Top section of a car servo's case: it closes the gear room, carries the upper shaft ends and hangs the servo. Millimetres from the case centre; joint below at z 0.

- Below: outline 39x20, O-ring track 0.45–1.2 inside it, lips 2 high and 36.5x17.5 overall. Four 1.8 screws at (±16.95, ±7.45) reach z 4.7.
- Mounting face z 4.2: open 4.3 holes, 48x10.
- Output, x −9.7: 6 shaft, sealed; 10x2.5 bearing from z 8.7, 180 N; wheel Ø16.6 to z 6.1. A 2 mm pin at radius 6.5, z 6.1–8.3, points to −x; stop it 95° each way, 182 N.
- Pins, x 0.8 and 9.8: 4x1.8 bushes from z 8.4. Gears: Ø14.1 to z 8.3 at 0.8; Ø15.1 to z 2, Ø9.4 to z 6.2, Ø5.5 to z 8.3 at 9.8.
- Arm: hub turns at z 14.3; 64 N sideways at z 18.5.

Splash outside, grease inside. 10,000 yearly.

Bearing seat, bush seats, stops and tabs in one piece, 10,000 times a year, call for injection moulding. PA6-GF30 gives the stiffness. The mould parts at the tabs' underside, with 0.6° of draft.

The tabs are 2.5 mm thick. The arm's 64 N acts 14.3 mm above their underside and is resisted across the 10 mm hole pitch: about 46 N a hole. With a 4.5 mm lever on half the 18 mm width, that is 22 MPa at the root.

Walls are 1.0 to 1.2 mm, but 0.8 mm in the narrow ledge at the roof's foot, and the roof slopes down where the gears are lower. The bearing seat is 9.96 mm for a press fit. Above it, a 7.05 mm pocket squeezes a 0.6 mm O-ring on the shaft.

Two shoulders stop the pin. Each is hollowed to 2.1 mm, so the 182 N spreads over the pin's side instead of a line. Blind 1.4 mm cores thin the shoulders behind. The screws form their own threads in 1.55 mm pilot holes.

The model, in build123d:

```python
"""Gear cover. Heights count from the underside of the whole case: the joint below, z 0 in the brief, is at Z_COVER."""

from math import cos, radians, sin
from build123d import *

CASE_L, CASE_W, CASE_R = 39, 20, 0.8
WALL = 1.2
DRAFT = 0.6  # degrees
SEAM, BLEND_R = 0.15, 0.3  # bevel that marks the seams; outside edges of the mouldings
ROOT_R = 0.4  # inside corners of the mouldings
BURY = 0.4  # how far a boss reaches into the wall that carries it
Z_COVER = 24.7
Z_SHOULDER, Z_ROOF, Z_COLLAR = 32.0, 36.8, 37.4
MESH_2 = (0.3, 11, 49, 0.05)
MESH_4 = (0.5, 10, 32, 0.05)
PRESSURE_ANGLE, SHIFT = 20, 0.4  # pinions are shifted out, wheels in
PINION_BACKLASH = 0.01  # the rest comes off the wheel's teeth


def centres(mesh):
    return mesh[0] * (mesh[1] + mesh[2]) / 2


def wheel_of(mesh):
    return mesh[0], mesh[2], -SHIFT, PRESSURE_ANGLE, round(mesh[3] - PINION_BACKLASH, 3)


def tip_d(gear):
    return gear[0] * (gear[1] + 2 + 2 * gear[2])


X_OUT = -9.7
X_CENTRE = X_OUT + centres(MESH_4)
X_SECOND = X_CENTRE + centres(MESH_2)
STOP_ANGLE = 95
GEAR_ROOM = 0.25  # between tooth tips and the case
BUSH_D = 4.0
BUSH_L = 1.8
BUSH_GRIP = 0.04
BUSH_BOSS_D = 6.2
Z_UPPER_BUSH = 33.1
EDGE = 0.1  # small steps and set-backs, and the margin for picking edges
BEARING_D = 10
BEARING_W = 2.5
NYLON_SEAT_D = 9.96
Z_UPPER_BEARING = 33.4
RELIEF_D = 8.6
STOP_D = 2.0
STOP_RADIUS = 6.5
SCREW_X, SCREW_Y = 16.95, 7.45
CORNERS = [(sx * SCREW_X, sy * SCREW_Y) for sx in (-1, 1) for sy in (-1, 1)]
SCREW_CLEAR, SCREW_PILOT, CORNER_BOSS_R = 2.0, 1.55, 1.95
SHAFT_SEAL_D, SHAFT_SEAL_H, SHAFT_HOLE = 7.05, 0.7, 6.2  # 12% squeeze
TAB_SPAN, TAB_W, TAB_T, TAB_R, Z_TAB = 53, 18, 2.5, 2.2, 28.9
MOUNT_X, MOUNT_Y, MOUNT_D, MOUNT_MOUTH = 48, 10, 4.3, 2.6  # standard servo mounting, 48 x 10
GUSSET_W, GUSSET_L, GUSSET_H = 1.4, 5.5, 0.6
BOSS_D, BOSS_R, COLLAR_D = 18.4, 0.6, 13
RAMP_W, RAMP_END, Z_RAMP_END, RAMP_ANGLE = 16.6, 18.5, 33.9, 7
HUMP_W, HUMP_END, HUMP_BEVEL = 14, 13.3, 48
Z_CEILING, RAMP_WALL = 31.2, 1.0
HOUSING_D, Z_HOUSING, PILOT_DEPTH = 12.4, 33.5, 5.9
STOP_FACE, STOP_BLOCK_T, STOP_CORE_D, STOP_CORES = 0.8, 4.1, 1.4, [(3.4, -6.8), (3.4, 6.8)]  # the two shoulders, from the output's axis
CRADLE_D = 2.1  # each shoulder is hollowed to the stop pin, which spreads the 182 N of a stall
LEAD_IN = 0.3
CUT = Mode.SUBTRACT


def level(z):
    return Plane.XY.offset(z)


def discs(d, z, places=((0, 0),), x=0):
    with BuildSketch(level(z)) as sketch:
        with Locations(*[(x + px, py) for px, py in places]):
            Circle(d / 2)
    return sketch.sketch


def slab(length, width, radius, z, places=((0, 0),)):
    with BuildSketch(level(z)) as sketch:
        with Locations(*places):
            RectangleRounded(length, width, radius)
    return sketch.sketch


def corner_blocks(radius, z, reach=BURY - WALL):
    """Round towards the middle of the case, about each case screw; they end at reach beyond its outside."""
    with BuildSketch(level(z)) as sketch:
        with Locations((SCREW_X - radius, SCREW_Y - radius)):
            Rectangle(CASE_L / 2 + reach - SCREW_X + radius, CASE_W / 2 + reach - SCREW_Y + radius, align=Align.MIN)
        fillet(sketch.vertices().sort_by_distance((0, 0, 0))[0], radius)
        mirror(about=Plane.YZ)
        mirror(about=Plane.XZ)
    return sketch.sketch


def room(z_mouth, z_end, wall):
    """The hollow of a moulded section, drafted, and rounded where the walls meet its floor or ceiling."""
    with BuildPart() as part:
        extrude(slab(CASE_L - 2 * wall, CASE_W - 2 * wall, CASE_R, z_mouth), abs(z_end - z_mouth), dir=(0, 0, z_end - z_mouth), taper=DRAFT)
        fillet(part.faces().sort_by_distance((0, 0, z_end))[0].edges(), ROOT_R)
    return part.part


def roof_edges(part):
    """Where the faces that look up meet the upright ones."""
    roof = [edge for face in part.faces() if face.normal_at().Z > 0.5 for edge in face.edges()]
    return [edge for edge in roof if roof.count(edge) == 1]


def ramp(inset, z):
    """The sloping roof over the gears, or with an inset the room under it."""
    with BuildPart() as part:
        extrude(slab(RAMP_END - inset - X_OUT, RAMP_W - 2 * inset, CASE_R, z, [((RAMP_END - inset + X_OUT) / 2, 0)]), Z_ROOF - inset * WALL / RAMP_WALL - z, taper=DRAFT)
        slope = radians(RAMP_ANGLE)
        split(bisect_by=Plane((RAMP_END, 0, Z_RAMP_END - inset), z_dir=(sin(slope), 0, cos(slope))), keep=Keep.BOTTOM)
        if inset:
            extrude(corner_blocks(CORNER_BOSS_R, z), Z_ROOF - z, mode=CUT)
        else:
            fillet(roof_edges(part), BLEND_R)
    return part.part


def hump(inset, z):
    """The flat top over the gear pins with its bevelled end, or with an inset the room under it."""
    with BuildPart() as part:
        end = RAMP_END - WALL - inset
        extrude(slab(end - X_OUT, HUMP_W - 2 * inset, CASE_R, z, [((end + X_OUT) / 2, 0)]), Z_ROOF - inset - z, taper=DRAFT)
        slope = radians(HUMP_BEVEL)
        split(bisect_by=Plane((HUMP_END, 0, Z_ROOF), z_dir=(sin(slope), 0, cos(slope))).offset(-inset), keep=Keep.BOTTOM)
        if inset:
            extrude(corner_blocks(CORNER_BOSS_R, z), Z_ROOF - z, mode=CUT)
        else:
            fillet(roof_edges(part), BLEND_R)
    return part.part


def tab_plate():
    """Both tabs, with rounded top edges, and a cove where each meets the case's end."""
    with BuildPart() as part:
        extrude(slab(TAB_SPAN, TAB_W, TAB_R, Z_TAB), TAB_T, taper=DRAFT)
        fillet(roof_edges(part), BLEND_R)
        with BuildSketch(Plane.XZ):
            with Locations((0, Z_TAB + TAB_T)):
                Rectangle(CASE_L + 2 * (ROOT_R - EDGE), ROOT_R - EDGE, align=(Align.CENTER, Align.MIN))
            with Locations(*[(side * (CASE_L / 2 + ROOT_R - EDGE), Z_TAB + TAB_T + ROOT_R) for side in (-1, 1)]):
                Circle(ROOT_R, mode=CUT)
        extrude(amount=TAB_W / 2 - 2 * BLEND_R, both=True)
    return part.part


tabs = tab_plate()
outer = [ramp(0, Z_SHOULDER), hump(0, Z_SHOULDER)]
inner = [ramp(RAMP_WALL, Z_CEILING), hump(WALL, Z_CEILING)]
gear_room = room(Z_COVER, Z_CEILING, WALL)
out, pins = [(X_OUT, 0)], [(X_CENTRE, 0), (X_SECOND, 0)]
z_under_roof, z_seat = Z_ROOF - WALL, Z_UPPER_BEARING + BEARING_W
cradles = [(-STOP_RADIUS * cos(radians(STOP_ANGLE)) - (CRADLE_D - STOP_D) / 2, side * STOP_RADIUS * sin(radians(STOP_ANGLE))) for side in (-1, 1)]
with BuildPart() as cover:
    # skirt, drafted both ways from the tabs' underside
    extrude(slab(CASE_L, CASE_W, CASE_R, Z_TAB), Z_TAB - Z_COVER, dir=(0, 0, -1), taper=DRAFT)
    extrude(slab(CASE_L, CASE_W, CASE_R, Z_TAB), Z_SHOULDER - Z_TAB, taper=DRAFT)
    chamfer(cover.edges().group_by(Axis.Z)[0], SEAM)
    # mounting tabs with their open holes and gussets
    add(tabs)
    roots = cover.edges().filter_by(Axis.Y).filter_by_position(Axis.Z, Z_TAB - EDGE, Z_TAB + EDGE).filter_by_position(Axis.X, -CASE_L / 2 - EDGE, CASE_L / 2 + EDGE)
    fillet(roots, ROOT_R)
    with BuildSketch(level(Z_TAB)):
        with GridLocations(MOUNT_X, MOUNT_Y, 2, 2):
            Circle(MOUNT_D / 2)
        with GridLocations(TAB_SPAN, MOUNT_Y, 2, 2):
            Rectangle(TAB_SPAN - MOUNT_X, MOUNT_MOUTH)
    extrude(amount=TAB_T, mode=CUT)
    with BuildSketch(Plane.XZ):
        foot = CASE_L / 2 - BURY
        Polygon((foot, Z_TAB + TAB_T), (foot + GUSSET_L, Z_TAB + TAB_T), (foot, Z_TAB + TAB_T + GUSSET_H), align=None)
        mirror(about=Plane.YZ)
    extrude(amount=GUSSET_W / 2, both=True)
    # round boss, collar, sloping roof and flat top
    extrude(discs(BOSS_D, Z_SHOULDER, out), Z_ROOF - Z_SHOULDER, taper=DRAFT)
    fillet(cover.edges().group_by(Axis.Z)[-1], BOSS_R)
    add(outer)
    extrude(discs(COLLAR_D, Z_ROOF, out), Z_COLLAR - Z_ROOF, taper=30)
    # gear room and corner bosses
    add(gear_room, mode=CUT)
    extrude(corner_blocks(CORNER_BOSS_R, Z_CEILING), Z_CEILING - Z_COVER, dir=(0, 0, -1), taper=DRAFT)
    extrude(discs(tip_d(wheel_of(MESH_4)) + 2 * GEAR_ROOM, Z_COVER, out), Z_CEILING - Z_COVER, taper=DRAFT, mode=CUT)
    extrude(discs(BOSS_D - 2 * WALL, Z_CEILING, out), z_under_roof - Z_CEILING, taper=DRAFT, mode=CUT)
    add(inner, mode=CUT)
    # bearing housing, bush bosses and the two shoulders that stop the output
    extrude(discs(HOUSING_D, z_under_roof, out), z_under_roof - Z_HOUSING, dir=(0, 0, -1), taper=DRAFT)
    extrude(discs(BUSH_BOSS_D, z_under_roof + BURY, pins), z_under_roof + BURY - Z_UPPER_BUSH - EDGE, dir=(0, 0, -1), taper=DRAFT)
    with BuildSketch(level(Z_CEILING)):
        with Locations((X_OUT + STOP_FACE, BEARING_D / 2 + LEAD_IN)):
            Rectangle(STOP_BLOCK_T, (RAMP_W - BEARING_D) / 2 - 2 * LEAD_IN, align=Align.MIN)
        mirror(about=Plane.XZ)
    extrude(amount=z_under_roof - Z_CEILING)
    extrude(discs(CRADLE_D, Z_CEILING, cradles, X_OUT), Z_HOUSING - Z_CEILING, mode=CUT)
    extrude(discs(STOP_CORE_D, Z_CEILING, STOP_CORES, X_OUT), z_under_roof - Z_CEILING - LEAD_IN, taper=DRAFT, mode=CUT)
    # seats of the bearing, the shaft seal and the bushes; pilot holes of the case screws
    extrude(discs(NYLON_SEAT_D, Z_HOUSING, out), z_seat - Z_HOUSING, mode=CUT)
    extrude(discs(NYLON_SEAT_D + 2 * LEAD_IN, Z_HOUSING, out), LEAD_IN, taper=45, mode=CUT)
    extrude(discs(RELIEF_D, z_seat, out), EDGE, mode=CUT)
    extrude(discs(SHAFT_SEAL_D, z_seat + EDGE, out), SHAFT_SEAL_H, mode=CUT)
    extrude(discs(SHAFT_HOLE, z_seat, out), Z_COLLAR - z_seat, mode=CUT)
    extrude(discs(BUSH_D - BUSH_GRIP, Z_UPPER_BUSH, pins), BUSH_L, mode=CUT)
    extrude(discs(BUSH_D + LEAD_IN, Z_UPPER_BUSH + EDGE, pins), LEAD_IN, taper=35, mode=CUT)
    extrude(discs(SCREW_PILOT, Z_COVER, CORNERS), PILOT_DEPTH, taper=DRAFT / 2, mode=CUT)
    extrude(discs(SCREW_CLEAR, Z_COVER, CORNERS), LEAD_IN, taper=45, mode=CUT)

result = cover.part
```
